The surface of an overbed table takes a 530 × 325 mm tray and 8 kg anywhere, within 700 × 450 mm, and has spills wiped off it daily. From its middle, with x along the length, four plastic holders 3 mm thick are fixed below by 3.5 × 15 mm screws: two at x = ±178, y = −155 with screws 21 mm to either side in y, and two at x = ±178, y = 155 with screws at 23 mm inward and, 16 mm to either side in x, 33.5 mm outward. Above, a 13 mm wide wooden lip lies along y = ±189, held from below by 3 × 20 mm screws at x = 0 and ±220, and a 1 mm strip will cover the edge; 10,000 a year.

MDF faced with laminate gives a flat surface that wipes clean at a low price. The board is 608 × 398 mm with 31 mm corner radii; with its strip it becomes 610 × 400 mm. That leaves 365 mm between the lips for the tray.

The screws settle the thickness. They enter 12 mm, and the pilot's drill point goes 0.75 mm deeper. A 12 mm board would be pierced; 15 mm leaves 2.25 mm above the point.

The ten pilots are 2.5 mm in diameter. The six holes for the lips go right through at 3.2 mm. Each begins with a 6.5 mm counterbore, 3 mm deep, and a countersink. Sinking the heads lets a 20 mm screw reach 8 mm into the lip instead of 5.

Every hole starts from the underside, so the router drills and cuts out the board in one setting.

The part in CadQuery (millimetres):

```python
"""Top board. Laminate-faced MDF, underside on z = 0."""

from math import radians, tan
import cadquery as cq

SPACING = 310
TOP_L, TOP_W, TOP_T, TOP_R = 610, 400, 15, 32
TOP_X = -295
BAND_T = 1
LIP_Y = 189
LIP_SCREWS = (-220, 0, 220)
LIP_SCREW_D = 3
LIP_SCREW_SUNK = 3
LIP_CLEAR_D = 3.2
LIP_CBORE_D = 6.5
CLIP_PITCH = 356
CLIP_X = (TOP_X - CLIP_PITCH / 2, TOP_X + CLIP_PITCH / 2)
CLIP_T = 3
LUG_Y = 21
EAR_X, EAR_Y = 16, 33.5  # outer screws of the holders at y = 155, three diameters from the board's edge
SCREW_L = 15
PILOT_D = 2.5
LOOP_SLACK = 2  # the inner screws of the holders at y = 155 stand this much further in than LUG_Y
CLIP_SCREWS = [(0, -LUG_Y), (0, LUG_Y)]
LOOP_SCREWS = [(0, -LUG_Y - LOOP_SLACK), (-EAR_X, EAR_Y), (EAR_X, EAR_Y)]
PIVOTS = [(x - TOP_X, -SPACING / 2) for x in CLIP_X]
LOOPS = [(x - TOP_X, SPACING / 2) for x in CLIP_X]
PILOTS = [(x + u, y + v) for places, screws in ((PIVOTS, CLIP_SCREWS), (LOOPS, LOOP_SCREWS)) for x, y in places for u, v in screws]
LIP_HOLES = [(x, y) for y in (-LIP_Y, LIP_Y) for x in LIP_SCREWS]
PILOT_L = SCREW_L - CLIP_T


def drilled(d, depth):
    """A blind hole up from z = 0 that ends in the drill's point."""
    tip = depth + d / 2 / tan(radians(59))
    return (
        cq.Workplane("XZ")
        .polyline([(0, 0), (d / 2, 0), (d / 2, depth), (0, tip)])
        .close()
        .revolve(360, (0, 0), (0, 1))
        .val()
    )


pilot = drilled(PILOT_D, PILOT_L)
pilots = cq.Workplane("XY").pushPoints(PILOTS).eachpoint(lambda loc: pilot.moved(loc))
cbores = cq.Workplane("XY").pushPoints(LIP_HOLES).circle(LIP_CBORE_D / 2).extrude(LIP_SCREW_SUNK)
lip_seat = cq.Plane(origin=(0, 0, LIP_SCREW_SUNK), xDir=(1, 0, 0), normal=(0, 0, -1))

board = (
    cq.Workplane("XY")
    .rect(TOP_L - 2 * BAND_T, TOP_W - 2 * BAND_T)
    .extrude(TOP_T)
    .edges("|Z")
    .fillet(TOP_R - BAND_T)
    .cut(pilots)
    .cut(cbores)
    .copyWorkplane(cq.Workplane(lip_seat))
    .pushPoints(LIP_HOLES)
    .cskHole(LIP_CLEAR_D, 2 * LIP_SCREW_D, 90, depth=TOP_T)
)

result = board
```
